Between a motor's aluminium frame and its terminal box, this part keeps out dust and splashed oil, in a joint that closes to 0.8 mm. With the middle of the box's foot as datum and y toward the motor's front, the foot is 64 x 48 mm, the box's rear wall overhangs it to y = -27, and M4 screws pass on a 55 x 38 rectangle. The box's opening is 37 wide from y = -16 to 17, and 41.2 wide from there back to -22.5. On the frame, a lead bush 21 mm across sits at (0, 4), and an earth terminal, 8.4 mm across, at (-13, -7); both must stay free. 3,000 pieces a year.

This is a plain frame of 1 mm NBR sheet, cut on a steel-rule die. NBR resists the oil, and a joint of 0.8 mm squeezes it by a fifth.

The outside is 65.5 x 49.5 mm, 0.75 mm beyond the foot on each side, so a slightly shifted gasket still covers the joint. The window is 37 mm wide and runs from y = -20 to 16. It clears the lead bush by 1.5 mm in front and the earth terminal by 1.3 mm at the side.

The weak place is the rear. The box's opening reaches to -22.5 there, and the gasket ends at -24.75, so only about 2.2 mm is squeezed. The other sides have 7 mm or more. Four 4.3 mm holes fit the M4 screws closely and hold the sheet in place once the screws are in. These go in through the foot after the box is set down. Until then the sheet lies loose, so its holes must be lined up with the frame's threads by eye, and looked at again through the foot's holes before the screws are driven.

CAD program (CadQuery, mm):

```python
"""Box gasket."""

import cadquery as cq

GASKET_T = 1
BOX_HALF = 21.5
BOX_FRONT = 19
FOOT_W = 64
FOOT_L = 48
FOOT_SCREWS = (55, 38)
BOX_WALL = 3


def square_of(width, length):
    return [(i * width / 2, j * length / 2) for i, j in ((1, 1), (-1, 1), (-1, -1), (1, -1))]


window = (
    cq.Workplane("XY")
    .center(0, -2)
    .rect(2 * (BOX_HALF - BOX_WALL), 2 * BOX_FRONT - 2)
    .extrude(GASKET_T)
    .edges("|Z")
    .fillet(2.5)
)

screw_holes = (
    cq.Workplane("XY")
    .pushPoints(square_of(*FOOT_SCREWS))
    .circle(4.3 / 2)
    .extrude(GASKET_T)
)

gasket = (
    cq.Workplane("XY")
    .rect(FOOT_W + 1.5, FOOT_L + 1.5)
    .extrude(GASKET_T)
    .edges("|Z")
    .fillet(4.5)
    .cut(window)
    .cut(screw_holes)
)

result = gasket
```
